This is the last link but one of a robot arm: it swings about the fifth axis (z) on a reducer and carries the sixth axis' drive along x. The reducer's output, 118 across with nine M8 in three groups on an 88 circle, faces up at z = -60, and the fixed cheek round it at z = -72; between them the reducer's fixed case, 136 across, stands up to z = -64; cables rise through a 30 mm tube seat on the axis. The drive's adapter needs a 108 bore from x = 85 to a face at x = 125 with sixteen M5 on a 123 circle, and its motor, 80 square, runs back from x = 85 to -75, centred on z = 0; behind the axis nothing may pass a radius of 115, nor one of 88 below z = -63, where a fixed hood's toe reaches in. The head also bears a cover on four M5, and a cable strap and a hose bracket on two M4 each; a 6 mm dowel clocks it on the reducer, and a 4 mm one clocks the adapter. The 80 kg load bends it by 340 N m in any direction, endlessly, and by about 6.5 kN m once in a runaway; 200 are needed yearly in an oily shop.

Held by one side only, the link is an L: a floor on the reducer and a nose round the drive. It is cast in ductile iron EN-GJS-600-3: A356 would be lighter at the arm's end, but a runaway can break that, as worked out below. The seats are machined, and the rest is painted, as iron rusts.

The floor is 16 mm thick. Gussets 7 mm thick stand on both sides, 2 mm clear of the motor, and rise from the reducer's screws to the top of the nose, joined to the outer side walls. Sideways loads bend them at the foot, so each spreads to 20 mm there, into the space that the motor frame's notched corner leaves. A runaway decides the metal: 5.6 kN m at the screws, on 18 cm³, makes 310 MPa. A356 in its T6 state bears about 230, and the 80 kg load would fly off with the nose; the iron yields only at 370 MPa, and holds it. The head weighs 4.6 kg in iron, some 3 kg more than in A356, but so near the fifth axis this adds only about 1 N m to that drive's load.

The M8 heads sit on washers in 17 mm sinks. Iron would bear the bare heads, but the washers must stay, since the screws' length allows for them. A slot 18 wide and 8 deep leads the cables from the tube to the rear under the motor.

The part in CadQuery (millimetres):

```python
"""Head, cast in ductile iron EN-GJS-600-3: a runaway would break it in aluminium."""

import math
import cadquery as cq

STOCK = 3  # on the machined faces of castings
DRAFT_ANGLE = 1.2
DRAFT = math.tan(math.radians(DRAFT_ANGLE))
LEAD_IN = 0.5
PITCH = {4: 0.7, 5: 0.8}
CLEAR = {8: 9}
DOWEL_PRESS = 0.02
ZERO_PIN = 6  # every axis has reamed holes that line up at its zero, for the pins of the mastering gauge


def around(circle, angles):
    return [(circle / 2 * math.cos(math.radians(a)), circle / 2 * math.sin(math.radians(a))) for a in angles]


def polar(radius, angle):
    return around(2 * radius, [angle])[0]


def bolt_circle(circle, count, start=0):
    return around(circle, [start + 360 * k / count for k in range(count)])


def clusters(circle, count, step):
    """Three groups of holes, between a reducer's three cranks."""
    return around(circle, [middle + step * (k - (count - 1) / 2) for middle in (60, 180, 300) for k in range(count)])


def corners(x, y, middle=0):
    return [(middle + x, y), (middle - x, y), (middle - x, -y), (middle + x, -y)]


R5_PILOT, R5_CARRIER, R5_NOSE = 136, 118, 4
R5_FACE_SEAL = (48, 2)
O_RING_SQUEEZE = 0.24
J5_TUBE_SEAT, J5_TUBE_COLLAR = 30, 33
HEAD_SLOT = (88, 18)
HEAD_SLOT_FLOOR = -52
STRAP_X = -58
STRAP_SCREWS = [(0, -36), (0, 36)]
J5_FACE = -60
J5_ZERO_ANGLE, J5_ZERO_Z = 260, -52
HEAD_HUB_R, HEAD_SKIRT, HEAD_FLOOR, HEAD_TAIL, HEAD_BACK, HEAD_FRONT, HEAD_HALF, HEAD_SWEEP = 76, -69, -44, -100, 85, 125, 57, 68
HEAD_GUSSET, HEAD_GUSSET_Y = [(7, -46), (7, -36), (70, 46), (88, 46), (88, -46)], (42, 49)  # on each side of the J6 motor, from the carrier's screws to the top of the nose
HEAD_FOOT_Y, HEAD_FOOT_TOP, HEAD_FOOT_END = 29, -24, 66  # each gusset spreads inward to the floor, in the motor's notched corner and short of its screws
HEAD_POCKET, HEAD_POCKET_AT = (20, 3), (68, -42)  # in each side wall
HEAD_SINK = (17, 6)  # for the carrier's screws and their washers
HEAD_ROWS = [(HEAD_BACK, 62, -62, 61, 3.6, 3), (105, 65, -65, 64, 2.6, 2.4), (HEAD_FRONT + STOCK, 70, -70, 70, 2, 2)]
HEAD_BORE = 108
HEAD_COVER_SCREWS = corners(18, 64, -12)
HEAD_PAD_X, HEAD_PAD_Z, HEAD_PAD_SCREWS = 98, 66, [(0, -25), (0, 25)]


def turned(profile):
    """The solid of a profile of (radius, z) points."""
    return cq.Workplane("XZ").polyline(profile).close().revolve(360, (0, 0, 0), (0, 1, 0))


def placed(at, points, tool):
    """The tool at each point of a workplane."""
    solid = tool.val()
    return at.pushPoints(points).eachpoint(lambda loc: solid.moved(loc), True)


def seat(at, face, bores, rise=2 * STOCK):
    """A round face at z = 0 with bores (diameter, depth) below it; the cut begins at rise."""
    profile = [(0, rise), (face / 2, rise), (face / 2, 0)]
    outer, top = face, 0
    for d, depth in bores:
        # a mouth that lies in a machined face is chamfered
        if outer - d >= 8 and depth - top >= 3:
            profile += [(d / 2 + LEAD_IN, -top), (d / 2, -top - LEAD_IN)]
        else:
            profile.append((d / 2, -top))
        profile.append((d / 2, -depth))
        outer, top = d, depth
    return placed(at, [(0, 0)], turned([*profile, (0, -top)]))


def holes(at, points, d, depth, thread=0, pitch=0, sink=(), rise=0):
    """Holes from z = 0 down: plain, reamed, tapped to a depth, or with a flat sink (diameter, depth)."""
    r = round(d - pitch + 0.001, 1) / 2
    mouth = [(sink[0] / 2, rise), (sink[0] / 2, -sink[1]), (d / 2, -sink[1])] if sink else [(d / 2, rise)]
    step = [(d / 2, -thread), (r, -thread)] if thread else []
    return placed(at, points, turned([(0, rise), *mouth, *step, (r, -depth), (0, -depth - 0.6 * r)]))


def tapped(at, points, d, thread):
    return holes(at, points, d, thread + 3 * PITCH[d], thread, PITCH[d])


def radial(angle, radius, z):
    """A workplane on a cylinder about z, looking outward, with x along the cylinder."""
    x, y = polar(radius, angle)
    return cq.Workplane(cq.Plane((x, y, z), (0, 0, 1), (x, y, 0)))


def drafted(length, width, corner, height):
    """A prism with round corners that narrows from z = 0 to its height."""
    inset = abs(height) * DRAFT
    base = cq.Sketch().rect(length, width).vertices().fillet(corner)
    end = cq.Sketch().rect(length - 2 * inset, width - 2 * inset).vertices().fillet(corner - inset)
    return cq.Workplane("XY").placeSketch(base, end.moved(cq.Location(cq.Vector(0, 0, height)))).loft(ruled=True)


def section(x, half, low, high, above, below):
    """A link's outline at x: widest at z = 0, from where both halves lean in by the draft. Fullness 2 is an ellipse, 6 nearly square."""
    edges = []
    for height, power in ((high, above), (low, below)):
        lean = 1.3 * DRAFT * abs(height)
        turns = [k * math.pi / 400 for k in range(401)]
        rise = [abs(math.sin(t)) ** (2 / power) if 0 < k < 400 else 0 for k, t in enumerate(turns)]
        fine = [cq.Vector(x, (half - lean * r) * math.copysign(abs(math.cos(t)) ** (2 / power), math.cos(t)), height * r) for t, r in zip(turns, rise)]
        run = [0]
        for a, b in zip(fine, fine[1:]):
            run.append(run[-1] + (b - a).Length)
        points = [fine[0]]
        for k in range(1, 12):
            s = run[-1] * k / 12
            i = sum(r <= s for r in run) - 1
            points.append(fine[i] + (fine[i + 1] - fine[i]) * ((s - run[i]) / (run[i + 1] - run[i])))
        points.append(fine[-1])
        ways = [cq.Vector(0, -lean, way * height).normalized() * (run[-1] / 12) for way in (1, -1)]
        edges.append(cq.Edge.makeSpline(points, tangents=ways, parameters=list(range(13)), scale=False))
    return cq.Wire.assembleEdges(edges)


def sculpted(rows, count):
    """A smooth link through its rows, lofted through count evenly spaced sections."""
    rates = [[(v - u) / (b[0] - a[0]) for u, v in zip(a, b)] for a, b in zip(rows, rows[1:])]
    slopes = [rates[0], *([2 * p * q / (p + q) if p * q > 0 else 0 for p, q in zip(a, b)] for a, b in zip(rates, rates[1:])), rates[-1]]
    sections = []
    for i in range(count):
        x = rows[0][0] + (rows[-1][0] - rows[0][0]) * i / (count - 1)
        k = min(sum(r[0] <= x for r in rows), len(rows) - 1) - 1
        h = rows[k + 1][0] - rows[k][0]
        t = (x - rows[k][0]) / h
        sections.append(section(*((1 + 2 * t) * (1 - t) ** 2 * a + t * (1 - t) ** 2 * h * p + t * t * (3 - 2 * t) * b + t * t * (t - 1) * h * q
                                  for a, b, p, q in zip(rows[k], rows[k + 1], slopes[k], slopes[k + 1]))))
    return cq.Workplane(obj=cq.Solid.makeLoft(sections))


ON_FLOOR = (True, True, False)
FLOOR = cq.Workplane("XY", origin=(0, 0, HEAD_FLOOR))
HEAD_NOSE = cq.Workplane("YZ", origin=(HEAD_FRONT, 0, 0))
HEAD_PAD_FRAME = cq.Workplane("XY", origin=(HEAD_PAD_X, 0, HEAD_PAD_Z))
J5_SKIRT = cq.Workplane(cq.Plane((0, 0, HEAD_SKIRT), (1, 0, 0), (0, 0, -1)))
J5_CARRIER = cq.Workplane(cq.Plane((0, 0, J5_FACE), (-1, 0, 0), (0, 0, -1)))  # one cluster of its screws lies toward the nose
J5_SCREWS = cq.Workplane(cq.Plane((0, 0, HEAD_FLOOR), (-1, 0, 0), (0, 0, 1)))
J5_OUTLET_ANGLE, J5_OUTLET_R = 300, 21
J5_OUTLET = radial(J5_OUTLET_ANGLE, HEAD_HUB_R, (J5_FACE + HEAD_FLOOR) / 2)
STRAP_FRAME = cq.Workplane("XY", origin=(STRAP_X, 0, HEAD_FLOOR))


def head_gusset():
    """The gusset on the -y side, with its foot."""
    inner, outer = HEAD_GUSSET_Y
    foot = (
        cq.Workplane("YZ")
        .polyline([(-HEAD_FOOT_Y, HEAD_FLOOR), (-inner, HEAD_FLOOR), (-inner, HEAD_FOOT_TOP)])
        .close()
        .extrude(HEAD_FOOT_END)
        .intersect(cq.Workplane("XZ").polyline(HEAD_GUSSET).close().extrude(HEAD_HALF, both=True))
    )
    return cq.Workplane("XZ").workplane(offset=inner).polyline(HEAD_GUSSET).close().extrude(outer - inner).union(foot)


def head_skin():
    # the side walls sweep from the floor up to the nose
    sweep = FLOOR.box(2 * HEAD_BACK, 200, 100, centered=ON_FLOOR).edges(">X and <Z").fillet(HEAD_SWEEP)
    room = cq.Workplane("XY", origin=(0, 0, HEAD_FLOOR)).box(2 * HEAD_BACK, 2 * HEAD_HALF - 22, 100, centered=ON_FLOOR)
    gusset = head_gusset()
    return (
        cq.Workplane("XY", origin=(HEAD_BACK / 2, 0, J5_FACE + 2))
        .box(HEAD_BACK, 2 * HEAD_HALF - 4, 20 - J5_FACE, centered=ON_FLOOR)
        .cut(sweep)
        .cut(room)
        .union(gusset)
        .union(gusset.mirror("XZ"))
        .union(sculpted(HEAD_ROWS, 5))
        .union(turned([(0, HEAD_SKIRT - 2), (HEAD_HUB_R - 0.6, HEAD_SKIRT - 2), (HEAD_HUB_R, HEAD_FLOOR), (0, HEAD_FLOOR)]))
        .union(drafted(100, 2 * HEAD_HALF, 9, J5_FACE + 1 - HEAD_FLOOR).translate((HEAD_TAIL + 50, 0, HEAD_FLOOR)))
        .union(drafted(22, 68, 6, 28).translate((HEAD_PAD_X, 0, HEAD_PAD_Z - 26)))
    )


def head_features():
    """The metal that the machining takes away."""
    (long, wide), deep = HEAD_SLOT, HEAD_FLOOR - HEAD_SLOT_FLOOR
    seal, cord = R5_FACE_SEAL
    carrier_depth = J5_FACE - HEAD_SKIRT
    tools = [
        # J5 carrier seat, with the recess for its O-ring
        seat(J5_SKIRT, 2 * HEAD_HUB_R + 4, [
            (R5_PILOT + 3, carrier_depth - R5_NOSE + 1),
            (R5_CARRIER, carrier_depth),
            (seal + 2 * cord, carrier_depth + round(cord * (1 - O_RING_SQUEEZE), 1)),
            (J5_TUBE_SEAT, HEAD_SLOT_FLOOR - HEAD_SKIRT + 1),
        ]),
        # nose, with the J6 case screws and dowel
        seat(HEAD_NOSE, 146, [(HEAD_BORE, HEAD_FRONT - HEAD_BACK + 2)]),
        tapped(HEAD_NOSE, bolt_circle(123, 16, 11.25), 5, 14),
        holes(HEAD_NOSE, [(61.5, 0)], 4 - DOWEL_PRESS, 9),
        # carrier screws and dowel
        holes(J5_SCREWS, clusters(88, 3, 25), CLEAR[8], HEAD_FLOOR - J5_FACE + 2, sink=HEAD_SINK),
        holes(J5_CARRIER, [polar(52, 120)], 6 - DOWEL_PRESS, 11),
        # cable slot and strap screws
        cq.Workplane("XY", origin=(-long / 2, 0, HEAD_SLOT_FLOOR)).rect(long, wide).extrude(deep + 1).edges("|Z").fillet(8),
        tapped(STRAP_FRAME, STRAP_SCREWS, 4, 9),
        # J5 tube collar
        cq.Workplane("XY", origin=(0, 0, HEAD_SLOT_FLOOR)).circle((J5_TUBE_COLLAR + 1) / 2).extrude(deep + 1),
        # grease way and port
        holes(J5_CARRIER, [polar(J5_OUTLET_R, 180 - J5_OUTLET_ANGLE)], 5, (HEAD_FLOOR - J5_FACE) / 2),
        holes(J5_OUTLET, [(0, 0)], 10, HEAD_HUB_R - J5_OUTLET_R - 2, thread=10, pitch=1, rise=2),
        # zero hole
        holes(radial(J5_ZERO_ANGLE, HEAD_HUB_R, J5_ZERO_Z), [(0, 0)], ZERO_PIN, 8, rise=1),
        # cover screws
        tapped(FLOOR, HEAD_COVER_SCREWS, 5, 10),
        # bracket pad and screws
        HEAD_PAD_FRAME.rect(23, 72).extrude(STOCK, combine=False),
        tapped(HEAD_PAD_FRAME, HEAD_PAD_SCREWS, 4, 8),
    ]
    # side pockets
    for side in (1, -1):
        wall = cq.Plane((HEAD_POCKET_AT[0], side * (HEAD_HALF - 2), HEAD_POCKET_AT[1]), (1, 0, 0), (0, side, 0))
        tools.append(holes(cq.Workplane(wall), [(0, 0)], *HEAD_POCKET, rise=1))
    return tools


piece = head_skin()
for feature in head_features():
    piece = piece.cut(feature)

result = piece
```
